In a prosthetic arm, bending the elbow must pull three finger cords. This piece sits on the elbow axis, fixed to the upper arm, and the cords wrap round it. Angles are about that axis, with the upper arm at 180°.

- Cords: three, Ø0.8. They arrive from a guide 158 mm away, whose direction swings from 33° to 123°. They leave for pins at about x −39, y −26 to −39 mm.
- Take-up over that swing: at least 31 mm. The fingers close early; from then on the lever should be as short as possible.
- Seat: post Ø25 with a key 8 mm wide, reaching 19 mm from the axis at −67°, on a flat hub that can guide the cords from below.
- Height: 4.4 mm; another cam lies on top.
- A stop block begins 19 mm from the axis at 180°.
- Pull: 87 N per cord in a grip, 144 N at worst. Slack cords must stay on.
- Needed: 350 a year.

A round drum would need a 20 mm radius to wind 31 mm in a quarter turn, and it would keep that lever during the grip. I use a lobe instead. An 8 mm nose, centred 22 mm from the axis, gives a 29 mm lever at the start. The cords then settle on a 14.5 mm base circle, where the lever is 14.9 mm. The total take-up is about 32 mm.

The winding face is 3 mm high, enough for three cords stacked. A 1.4 mm flange closes the top, and the hub below is the other flange. At its base circle the flange reaches 17.3 mm, which clears the stop block by 1.7 mm. A thin guard round the nose leaves a 1.4 mm gap, so slack cords cannot fall off.

The bore leaves only 1.85 mm of wall at the base circle, backed by the post. The cam is printed solid in PLA, flange down, so it needs no support.

The model, in build123d:

```python
"""Finger cam. Winds the middle, ring and little finger, which close into a fist."""

import math
from build123d import *

SLIP = 0.15
FINGER_CAM = (22, 4.4)
CAM_BASE_R, CAM_NOSE_R, CAM_ANGLE = 14.5, 8, -67  # the nose winds quickly to close the hand; the small base circle then holds the grip
CAM_POST_R, CAM_KEY = 12.5, (19, 8)  # the key's reach and width
CAM_RIM, CAM_FLANGE_T, CAM_GUARD = 2.8, 1.4, (1.4, -12, 24)  # the guard's thickness, and its angles on the nose


def polar(radius, angle):
    return radius * math.cos(math.radians(angle)), radius * math.sin(math.radians(angle))


def sector(inner, outer, start, end):
    """A piece of a ring, between two angles."""
    with BuildSketch() as sketch:
        with BuildLine():
            for radius in (inner, outer):
                CenterArc((0, 0), radius, start, end - start)
            for angle in (start, end):
                Line(polar(inner, angle), polar(outer, angle))
        make_face()
    return sketch.sketch


def lobe(base, nose, reach, angle=CAM_ANGLE):
    """A circle round the origin, another at that reach and angle, and the tangents between them."""
    flank = math.degrees(math.acos((base - nose) / reach))
    with BuildSketch() as sketch:
        with BuildLine():
            heel = CenterArc((0, 0), base, angle + flank, 360 - 2 * flank)
            toe = CenterArc(polar(reach, angle), nose, angle - flank, 2 * flank)
            Line(heel @ 1, toe @ 0)
            Line(toe @ 1, heel @ 0)
        make_face()
    return sketch.sketch


def cam_post(grown=0):
    """The post that carries both cams; its key clocks them."""
    reach, width = CAM_KEY
    with BuildSketch() as sketch:
        Circle(CAM_POST_R + grown)
        with Locations(Rot(0, 0, CAM_ANGLE)):
            RectangleRounded(reach + grown, width + 2 * grown, 1 + grown, align=(Align.MIN, Align.CENTER))
    return sketch.sketch


def cord_cam(reach, height):
    """A lobe under a flange, with a guard that keeps slack cords on its nose; the piece beneath it is its other flange."""
    with BuildPart() as part:
        extrude(Pos(0, 0, height) * lobe(CAM_BASE_R + CAM_RIM, CAM_NOSE_R + CAM_RIM, reach), CAM_FLANGE_T, dir=(0, 0, -1))
        chamfer(part.faces().sort_by(Axis.Z)[-1].edges(), 0.3)
        with BuildSketch():
            add(lobe(CAM_BASE_R, CAM_NOSE_R, reach))
            add(Pos(polar(reach, CAM_ANGLE)) * Rot(0, 0, CAM_ANGLE) * sector(CAM_NOSE_R + CAM_RIM - CAM_GUARD[0], CAM_NOSE_R + CAM_RIM, *CAM_GUARD[1:]))
        extrude(amount=height - CAM_FLANGE_T)
        extrude(cam_post(SLIP), height, dir=(0, 0, 1), mode=Mode.SUBTRACT)
    return part.part


result = cord_cam(*FINGER_CAM)
```
